The battery of a quadcopter rides on this plate: up to 105 mm long, 34 wide and 300 g, pressing down with 13 N in a hard climb. Two straps of 20 mm webbing, 1.4 thick, hold it, at x = ±20 from the plate's centre (mm, x toward the tail).

M3 screws fix the plate to standoffs at (±47.9, ±26.9). On the right edge, y = 32, a holder for the battery connector grips the plate at x = 32. It has a key 8 long, 2.2 deep, with 1.9 corners, and it is drawn home by two cable ties, 2.5 wide, at x = 20.3 and 43.7. Users pull and push that connector with 50 N, 5.5 outside the edge. The holder's jaw opens 2.2. Quantity: 300 a year.

The holder's 2.2 mm jaw asks for 2 mm sheet, and phenolic laminate is cheap, insulating and easily routed. The plate is 114 x 64 mm: longer than the battery, and with its edge where the holder needs it.

Each strap passes through two slots, 23 x 3 mm, 41 mm apart, so it comes up just beside the battery. The slot nearest the holder also takes its front tie. The rear tie goes through a hexagonal opening, whose flat side lies square to the tie; the other three openings repeat it symmetrically.

A notch 8.2 mm long and 2.3 deep takes the holder's key with 0.1 mm of play all round, so the connector can't slide along the edge.

The battery's 13 N hardly matters. The plug's 50 N bends it with about 660 N mm between its screws, at most 18 MPa averaged over the width. The edge sees more, and needs a test.

The part in build123d (millimetres):

```python
"""Top plate."""

import math
from build123d import *

CUT = Mode.SUBTRACT
SIDES = (-1, 1)
CORNERS = ((-1, -1), (-1, 1), (1, 1), (1, -1))  # front left, front right, rear right, rear left
M3_HOLE = 3.2
WHEELBASE, DIAGONAL = 286, 48.7  # the diagonal's angle to the long axis
MOTOR_X, MOTOR_Y = WHEELBASE / 2 * math.cos(math.radians(DIAGONAL)), WHEELBASE / 2 * math.sin(math.radians(DIAGONAL))
ARM_ANGLE = 60
HEADINGS = (180 + ARM_ANGLE, 180 - ARM_ANGLE, ARM_ANGLE, -ARM_ANGLE)
PLATE_T = 2
SLOT_W = 3
ARM_POST = -93
TOP_L = 114
TOP_W = 64
TOP_R = 8
HEX_X, HEX_Y, HEX_R, TOP_HOLE = 43, 12, 6.8, 5.5
STRAP_X = 20
STRAP_Y = 20.5
STRAP_SLOT = 23
XT60_X = 32
HOLDER_PLAY = 0.2
KEY_L, KEY_DEPTH, KEY_R = 8, 2.2, 1.9  # the holder's key in the plate's edge
ARMS = [Pos(sx * MOTOR_X, sy * MOTOR_Y) * Rot(0, 0, heading) for (sx, sy), heading in zip(CORNERS, HEADINGS)]
POSTS = [tuple((arm * Pos(ARM_POST, 0)).position)[:2] for arm in ARMS]


def disc(d, z0, z1, mode=Mode.ADD, at=((0, 0),)):
    """Upright cylinders between two heights, in the part that is being built."""
    with Locations(*[(x, y, (z0 + z1) / 2) for x, y in at]):
        Cylinder(d / 2, abs(z1 - z0), mode=mode)


with BuildPart() as plate:
    with BuildSketch():
        RectangleRounded(TOP_L, TOP_W, TOP_R)
    extrude(amount=PLATE_T)
    with BuildSketch() as sketch:
        with GridLocations(2 * HEX_X, 2 * HEX_Y, 2, 2):
            RegularPolygon(HEX_R, 6)
        fillet(sketch.vertices(), 1)
        with GridLocations(2 * STRAP_X, 2 * STRAP_Y, 2, 2):
            RectangleRounded(STRAP_SLOT, SLOT_W, 1)
        with Locations((XT60_X, TOP_W / 2)):
            RectangleRounded(KEY_L + HOLDER_PLAY, 2 * KEY_DEPTH + HOLDER_PLAY, KEY_R + HOLDER_PLAY / 2)
    extrude(amount=PLATE_T, mode=CUT)
    disc(TOP_HOLE, 0, PLATE_T, CUT, [(s * STRAP_X, 0) for s in SIDES])
    disc(M3_HOLE, 0, PLATE_T, CUT, POSTS)

result = plate.part
```
